A chiller's fluid tank is filled through a line that climbs at 45° from its level stainless lid to a neck in the cabinet's rear panel, and this part is the line's lowest piece. Measured along the line from the point where its axis meets the lid's top, the neck, a tube of 38 mm outside diameter, starts at 100 mm; a hose of 37.6 mm bore and 46 mm outside joins the two, needs 30 mm of straight grip, and must stay clear of the 20 mm of foam on the lid, whose filling hole is 34 mm across and centred on the same point. The joint at the lid must hold fluorinated fluid at −20 to 40 °C and nitrogen at up to 6 kPa without rusting, and 400 machines a year need one each.

This is a short gas-tight spout between a sloping hose and a flat lid. I saw it from 38 x 1.5 tube in stainless steel 304, which does not rust and welds to the stainless lid.

- **Foot:** a 45° mitre lets the end lie flat on the lid for a weld all round. The cut opens the 35 bore to an oval of 35 x 49.5, so the lid's 34 hole lies wholly inside it.
- **Length:** 90 on the axis leaves a gap of 10 to the neck, so the two tubes do not touch if tank and panel stand slightly out of line.
- **Grip:** the hose covers the last 30. Its lowest edge then lies (60 − 23) / √2 = 26 above the lid, 6 clear of the foam.
- **Wall:** the gas causes only 0.006 x 17.5 / 1.5 = 0.07 MPa, so pressure does not decide the thickness.

The part in CadQuery (millimetres):

```python
"""Filler stub. A length of the filler, mitred where it meets the lid."""

import math

import cadquery as cq

FILL_TUBE = (38, 1.5)
FILL_STUB_L = 90


def bore_of(tube):
    return tube[0] - 2 * tube[1]


length = FILL_STUB_L
slope = 45

tube = (
    cq.Workplane("XY", origin=(0, 0, -20))
    .circle(FILL_TUBE[0] / 2)
    .circle(bore_of(FILL_TUBE) / 2)
    .extrude(length + 20)
)

# the mitre runs through the origin, rising towards +y
reach = FILL_TUBE[0]
rise = reach * math.tan(math.radians(slope))
mitre = (
    cq.Workplane("YZ")
    .polyline([(-reach, -rise), (reach, -rise), (reach, rise)])
    .close()
    .extrude(reach, both=True)
)

result = tube.cut(mitre)
```
